- Rear housing and handle of a 125 A plug; encloses the wiring, IP67.
- Datum: rear face of the front housing's flange; positive towards the cable.
- Spigot: 84 mm across, with a 2.5 mm O-ring between -3 and +0.5 mm. The flange is recessed round it to radius 46.3 mm, 5 mm deep.
- Four M4 inserts with 8 mm heads, on radius 51 mm at 90°.
- A locking ring's lip, 110.6 mm bore and 3 mm thick, turns against the flange.
- Contact insert: rear edge at 11.5 mm, radius 41.9 mm; 400 N pushes it back. Terminals reach 54.5 mm, their screws radius 37.7 mm.
- Cable gland: rubber flange 68 mm across, 5 mm thick; behind it a collet foot 69.7 mm across, 3.5 mm thick, with 18 slots 3.6 mm wide; an M78 × 3 nut that needs 18 mm of thread.
- Five 50 mm² cores must fan out inside.
- 20,000 a year; dropped, rained on.

One PA6 moulding has to seal at both ends and be held in the hand. It lies in the mould's parting face, so the two halves form grip and outside thread, and two cores draw out of the ends.

At the front a lip enters the flange's recess. Its 87.9 mm bore squeezes the O-ring by 22 %, after a 2 mm lead-in. A neck 110 mm across and 3.6 mm long gives the locking ring's lip 0.6 mm end play. Eight ribs inside start 0.3 mm behind the contact insert and back it over some 42 mm², about 10 MPa at 400 N.

The grip tapers from 90 to 70 mm across with a wall of about 3.3 mm, so the long core draws and the wiring has most room near the terminals.

In the tail, a seat 4 mm deep squeezes the rubber flange by 1 mm before the collet meets a ledge. Eighteen teeth, 3 mm wide, keep the collet from turning.

CAD program (CadQuery, mm):

```python
"""Body."""

import math
import cadquery as cq

TAPER = 0.6  # degrees of draft
DRAFT = math.tan(math.radians(TAPER))
PLAY = 0.3  # between mouldings
SHROUD_DEPTH = 73
FLANGE_FRONT = 73
FLANGE_BACK = 81.5
FLANGE_WEB = 3.5
SPIGOT_R = 42
SPIGOT_ROOT = FLANGE_FRONT + FLANGE_WEB
CORD = 2.5
GROOVE_R = 46.3
O_RING_LEAD, O_RING_ROOM = 2, 3.5  # the lip's lead-in, and the width of the O-ring's room behind it
BOLT_CIRCLE_R = 51
BOLT_ANGLE = 15
BOLTS = 4
BOLT_D = 4
BOLT_ANGLES = [BOLT_ANGLE + 360 * k / BOLTS for k in range(BOLTS)]
BOSS_D = 8
HUB_WEB = 3.6
PLATE = 3
CARRIER_L = 17
RING_R = 65.5
LIP_T = 3
LIP_R = 55.3
HUB_R, BEAD_R, HUB_L, WALL = 56.3, 57.7, 20, 3.3
GRIP = [(45.2, HUB_L + 1), (41.2, 58), (39.3, 81), (37.5, 109), (36.1, 135), (35.2, 163)]  # r, z; a line at each inner row
MARK_ANGLE = -14
SEAT_Z, SEAT_R, TAIL_BORE_R = 166.5, 33.6, 35
STOP_RIB_ANGLES, STOP_RIB_L = (30, 66), 40  # from each bolt
THREAD_R = 39
THREAD_Z = 167
ENTRY_R = 25
SEAL_FLANGE = 5
SEAL_SQUEEZE = 1
SEAL_FIT = 0.4
FINGERS = 18
HEEL_Z = 37
HEEL_R = 33  # the nut's cone bears on the heels
FOOT_L, TOOTH_R, TOOTH_W = 3.5, 33.7, 3  # a tooth of the body under each finger keeps the collet from turning
CONE_Z, CONE_SLOPE, NUT_TRAVEL = 50.5, 0.6, 12.5  # closes the jaws up to 15 mm across; tightened to 20 Nm
COVER_AT = SHROUD_DEPTH + CARRIER_L
O_RING_AT = SPIGOT_ROOT + O_RING_LEAD
SEAL_AT = FLANGE_BACK + SEAT_Z - SEAL_SQUEEZE
COLLET_AT = SEAL_AT + SEAL_FLANGE
NUT_AT = COLLET_AT + HEEL_Z - CONE_Z - (THREAD_R - HEEL_R) / CONE_SLOPE
THREAD_END = NUT_AT + CONE_Z - NUT_TRAVEL - FLANGE_BACK


def revolved(*points):
    """A solid turned about z, its outline through (r, z) or (r, z, corner radius)."""
    sketch = cq.Sketch().polygon([p[:2] for p in points + points[:1]])
    for r, z, radius in (p for p in points if len(p) == 3):
        sketch = sketch.reset().vertices(cq.selectors.NearestToPointSelector((r, z, 0))).fillet(radius)
    return cq.Workplane("XZ").placeSketch(sketch.reset()).revolve(360, (0, 0, 0), (0, 1, 0))


def spots(radius, angles):
    """Places on a circle, each with its +x outward."""
    return [cq.Location((0, 0, 0), (0, 0, 1), angle) * cq.Location((radius, 0, 0)) for angle in angles]


def hub_back(x):
    """The hub's back falls away from the mould's seam."""
    return HUB_L - abs(x) * DRAFT


lip, neck = SPIGOT_ROOT + PLAY - FLANGE_BACK, LIP_T + 2 * PLAY
lip_r, seal_r, bore_r = GROOVE_R - PLAY / 2, SPIGOT_R + 0.78 * CORD, SPIGOT_R + 0.25
shoulder, ledge, tail = O_RING_AT + O_RING_ROOM - FLANGE_BACK, COLLET_AT - FLANGE_BACK, THREAD_END + 4
lines = [p for r, z in GRIP[1:-1] for p in ((r + 0.1, z - 2.5), (r - 0.2, z - 0.2), (r, z))]

# Hub: sealing lip, the neck that the ring turns on, bead and index mark
body = revolved(
    (0, lip), (lip_r, lip), (lip_r + 0.05, 0), (LIP_R - PLAY, 0), (LIP_R - PLAY, neck), (HUB_R, neck),
    (HUB_R, HUB_L - 3), (BEAD_R, HUB_L - 3, 0.8), (BEAD_R, HUB_L + 0.2, 1.2), (0, HUB_L + 0.2),
)
behind = (
    cq.Workplane("XZ")
    .polyline([(x, hub_back(x)) for x in (-RING_R, 0, RING_R)] + [(0, 2 * HUB_L)])
    .close()
    .extrude(RING_R, both=True)
)
mark_tip = 2.5 - 2 / math.tan(math.radians(65))
mark = (
    cq.Workplane("XY", origin=(0, 0, neck + 2))
    .transformed(rotate=(0, 0, MARK_ANGLE))
    .polyline([(HUB_R - 0.4, -2.5), (HUB_R + 1.6, -mark_tip), (HUB_R + 1.6, mark_tip), (HUB_R - 0.4, 2.5)])
    .close()
    .extrude(HUB_L - neck - 3)
)
body = body.cut(behind).union(mark)

# Grip and threaded tail
body = body.union(revolved(
    (0, HUB_L - 1), (GRIP[0][0] + 1.3, HUB_L - 1), GRIP[0], *lines, GRIP[-1],
    (THREAD_R, THREAD_Z), (THREAD_R, THREAD_END), (THREAD_R - 4 * CONE_SLOPE, tail), (0, tail),
))

# The inside: O-ring seat, ribs that back the cover, wiring room, the cable seal's seat and lead-in, and a ledge that stops the collet
inside = revolved(
    (0, lip), (seal_r + 0.85, lip), (seal_r + 0.03, lip + O_RING_LEAD), (seal_r, shoulder), (bore_r + 0.1, shoulder),
    (bore_r - 0.1, HUB_L - 3), *[(r - WALL, z) for r, z in GRIP[:-1]], (GRIP[-1][0] - WALL, SEAT_Z - 3, 1),
    (ENTRY_R + 1.5, SEAT_Z - 3, 1), (ENTRY_R + 1, SEAT_Z), (SEAT_R, SEAT_Z), (SEAT_R + 0.03, ledge - 1),
    (SEAT_R + SEAL_FIT + 0.1, ledge), (TAIL_BORE_R, ledge), (TAIL_BORE_R + 0.25, tail), (0, tail),
)
rib_angles = [bolt + angle for bolt in BOLT_ANGLES for angle in STOP_RIB_ANGLES]
ribs = (
    cq.Workplane("XY", origin=(0, 0, COVER_AT + PLATE + PLAY - FLANGE_BACK + STOP_RIB_L))
    .placeSketch(cq.Sketch().push(spots(SPIGOT_R, rib_angles)).rect(6, 3).reset())
    .extrude(-STOP_RIB_L, taper=TAPER)
)
body = body.cut(inside.cut(ribs))

# Teeth on the ledge
tooth = (
    cq.Workplane("XY")
    .rect(2, TOOTH_W)
    .extrude(1 + FOOT_L - PLAY, taper=TAPER)
    .faces(">Z")
    .edges()
    .chamfer(0.6)
    .val()
)
teeth = (
    cq.Workplane("XY", origin=(0, 0, ledge - 1))
    .polarArray(TOOTH_R + 1, 180 / FINGERS, 360, FINGERS)
    .eachpoint(lambda place: tooth.moved(place), useLocalCoordinates=True)
)
body = body.union(teeth)

# Ribbed pockets and screw holes in the hub
# The pockets are parted by the four screw bosses in their webs and two ribs between each pair
bosses = spots(BOLT_CIRCLE_R, [360 * k / BOLTS for k in range(BOLTS)])
webs = spots(BOLT_CIRCLE_R, [120 * k / BOLTS for k in range(3 * BOLTS)])
pockets = (
    cq.Sketch()
    .circle(LIP_R - 2.1)
    .circle(GROOVE_R, mode="s")
    .push(bosses)
    .circle(BOSS_D / 2, mode="s")
    .rect(16, HUB_WEB, mode="s")
    .reset()
    .push(webs)
    .rect(16, 1.8, mode="s")
    .reset()
    .vertices()
    .fillet(0.5)
    .reset()
)
body = body.cut(
    cq.Workplane("XY")
    .transformed(rotate=(0, 0, BOLT_ANGLE))
    .placeSketch(pockets)
    .extrude(HUB_L - 3.2, taper=TAPER)
)
body = body.cut(
    cq.Workplane("XY")
    .polarArray(BOLT_CIRCLE_R, BOLT_ANGLE, 360, BOLTS)
    .circle(BOLT_D / 2 + 0.38)
    .extrude(HUB_L, taper=TAPER)
)

result = body
```
